- Thumb slide that works the power switch of a hand transmitter.
- Datum: floor of a recess in the face, at the slot's middle; x along the travel, z toward the user.
- Recess: 19.4 x 6.5 mm with round ends, 0.9 deep, its floor 1.2 thick.
- Slot through the floor: 8.4 x 4.3 mm, widened to 5.8 over a length of 1.3 at x -1.9.
- Switch lever behind: 2 x 1.5 mm, top at z -5.2; switch body at z -9.2. The lever moves between x -1 and +1 and needs about 2 N.
- The slide goes in from the front. The switch, on its board, then comes up blind from behind.
- It must hide the slot at both ends of travel and stay in when the transmitter is shaken.
- One per transmitter, 300,000 a year.

I want no clip or screw here, so the slot does the holding. Two hooks under the plate span 5.5 mm: too wide for the 4.3 mm slot, but able to pass its wide part at x -1.9. Once the switch lever is in, the slide stops near x -1, and most of each hook stays behind the face, with 0.3 mm of play.

The plate is 15.4 x 6 mm and 1.3 mm thick. It covers the slot at either end of travel. A raised pad with four grooves gives the thumb its hold.

A 4.4 x 4 mm stem reaches down to z -8, which overlaps the lever by 2.8 mm and stays 1.2 mm off the switch body. Its socket opens in a funnel 1 mm deep, because nobody can see the lever enter.

ABS slides well enough for an on-off switch. The mould parts under the plate, and two small slides form the tops of the hooks.

CAD program (FreeCAD, mm):

```python
"""Slider. z = 0 is the floor of its recess in the face."""

import math

import FreeCAD as App
import Part
from FreeCAD import Vector

PLAY = 0.1  # on each side of a moulded fit
TX_FRONT, TX_WALL = 12, 1.4
SLIDER_L = 15.4
SLIDER_W = 6
SLIDER_STEM = (4.4, 4)
SLIDE_LEVER = (2, 1.5)
HOOK_W, HOOK_SPAN, HOOK_Z = 1, 5.5, -TX_WALL
TX_BOARD_Z = -1.9


def rectangle(length, width, z, radius=0):
    """Wire of a centred rectangle at height z, with rounded corners if radius > 0."""
    x, y = length / 2, width / 2
    if radius == 0:
        return Part.makePolygon([
            Vector(-x, -y, z), Vector(x, -y, z), Vector(x, y, z), Vector(-x, y, z), Vector(-x, -y, z),
        ])
    corners = []
    for cx, cy, start in (
        (x - radius, -y + radius, -90),
        (x - radius, y - radius, 0),
        (-x + radius, y - radius, 90),
        (-x + radius, -y + radius, 180),
    ):
        angles = [math.radians(start + a) for a in (0, 45, 90)]
        corners.append([Vector(cx + radius * math.cos(a), cy + radius * math.sin(a), z) for a in angles])
    edges = []
    for i, corner in enumerate(corners):
        edges.append(Part.LineSegment(corners[i - 1][2], corner[0]).toShape())
        edges.append(Part.Arc(*corner).toShape())
    return Part.Wire(edges)


def tapered(length, width, z, height, taper, radius=0):
    """Block from z to z + height whose sides lean inwards by taper degrees."""
    d = abs(height) * math.tan(math.radians(taper))
    end_radius = radius - d if radius else 0
    return Part.makeLoft([
        rectangle(length, width, z, radius),
        rectangle(length - 2 * d, width - 2 * d, z + height, end_radius),
    ], True, True)


low = TX_BOARD_Z + 5.7 - (TX_FRONT - 0.2)

r = SLIDER_W / 2
x = SLIDER_L / 2 - r
outline = Part.Wire([
    Part.LineSegment(Vector(-x, -r, PLAY), Vector(x, -r, PLAY)).toShape(),
    Part.Arc(Vector(x, -r, PLAY), Vector(x + r, 0, PLAY), Vector(x, r, PLAY)).toShape(),
    Part.LineSegment(Vector(x, r, PLAY), Vector(-x, r, PLAY)).toShape(),
    Part.Arc(Vector(-x, r, PLAY), Vector(-x - r, 0, PLAY), Vector(-x, -r, PLAY)).toShape(),
])
plate = Part.Face(outline).extrude(Vector(0, 0, 1.3))
plate = plate.makeFillet(0.4, [e for e in plate.Edges if e.BoundBox.ZMin > PLAY + 1.2])

knob = tapered(4.6, 4.4, 1.4, 1.2, 8, 0.4)
grooves = []
for i in range(4):
    groove = Part.makeBox(0.3, 5, 0.3, Vector(-0.15, -2.5, -0.15))
    groove.Placement = App.Placement(
        Vector((i - 1.5) * 0.9, 0, 2.6), App.Rotation(Vector(0, 1, 0), 45)
    )
    grooves.append(groove)
knob = knob.cut(grooves)

# stem, with a socket for the switch's lever
stem = tapered(*SLIDER_STEM, PLAY, low - PLAY, 0.6, 0.5)
# hooks behind the face
hooks = Part.makeBox(HOOK_W, HOOK_SPAN, 1.2, Vector(-HOOK_W / 2, -HOOK_SPAN / 2, HOOK_Z - 1.2))
slider = plate.multiFuse([knob, stem, hooks]).removeSplitter()

socket = tapered(SLIDE_LEVER[0] + 0.3, SLIDE_LEVER[1] + 0.4, low, 3.1, 0.6)
funnel = tapered(SLIDE_LEVER[0] + 1.4, SLIDE_LEVER[1] + 1.4, low, 1, 35)
core = tapered(1.6, 1.3, low + 3.1, 1.2 - low - 3.1, 0.6)
for tool in (socket, funnel, core):
    slider = slider.cut(tool)

result = slider.removeSplitter()
Part.show(result)
```
